Each rack of a plate-handling robot drops by hand over a fixed locator at its centre. Please design that locator.

Measure from the deck's surface. The rack's floor rests on pads 2 mm above the deck, is 5 mm thick, and has a centre hole made for a 25 mm locator. Plates stand directly on the floor, so nothing may rise above it. Under the deck an M4 thread, on the locator's axis, starts 3 mm below the surface and is 10 mm deep; the deck's own hole there is 5.2 mm.

A full rack weighs 30 N and may be pushed sideways against the locator with about that force. Racks are changed many times a day, and the deck is wiped down. 2,000 a year.

The rack's floor ends 7 mm above the deck, so the disc is 7 mm high: it fills the hole's full depth and stays flush under the plates. Its diameter is 25 mm, as the rack asks.

I turn it from white acetal bar. Acetal slides well on the rack, does not mark it and stands wiping. At 2,000 a year a lathe makes it in one clamping, with no mould to pay for.

A countersunk M4 screw holds it. The 90° sink is 7.5 mm wide, so the head ends level with the top; a 16 mm screw then has 6 mm in the thread. The bore is 4.5 mm. A 0.8 mm chamfer round the top leads the rack on. The sideways push of 30 N over the 25 × 4.2 mm of edge below it is 0.29 MPa, which is nothing for acetal.

CAD program (build123d, mm):

```python
"""Locating disc."""

from build123d import *

PAD_D = 25
DISC_T = 7
PAD_SINK = 7.5
CLEAR = {2: 2.4, 2.5: 2.9, 3: 3.4, 4: 4.5, 6: 6.6}
HIGH = (Align.CENTER, Align.CENTER, Align.MAX)
UP = (0, 0, 1)


def on(way, level, points):
    """Places on a face that looks along way and lies at level; points are the other two coordinates."""
    k = [abs(v) for v in way].index(1)
    return [Plane((*p[:k], level, *p[k:]), x_dir=(k != 0, k == 0, 0), z_dir=way).location for p in points]


def sink(places, m, head):
    with Locations(*places):
        Cone(m / 2, head / 2, (head - m) / 2, align=HIGH, mode=Mode.SUBTRACT)


def rounded(corners):
    """A sketch through corners (x, y) or (x, y, radius)."""
    with BuildSketch() as sketch:
        turn = sum(a[0] * b[1] - b[0] * a[1] for a, b in zip(corners, corners[1:] + corners[:1]))
        Polygon(*[c[:2] for c in corners][::1 if turn > 0 else -1], align=None)
        for x, y, r in [c for c in corners if len(c) > 2]:
            fillet(sketch.vertices().sort_by_distance((x, y, 0))[0], r)
    return sketch.sketch


def spun(profile):
    """Revolves an outline of (radius, z) or (radius, z, fillet) about z."""
    revolve(Plane.XZ * rounded(profile), Axis.Z)


DISC_EDGE = 0.8


def pad_profile(t, edge):
    return [(PAD_D / 2, 0), (PAD_D / 2, t - edge), (PAD_D / 2 - edge, t)]


t = DISC_T
edge = DISC_EDGE

with BuildPart() as part:
    spun([(CLEAR[4] / 2, 0), *pad_profile(t, edge), (CLEAR[4] / 2, t)])
    sink(on(UP, t, [(0, 0)]), 4, PAD_SINK)

result = part.part
```
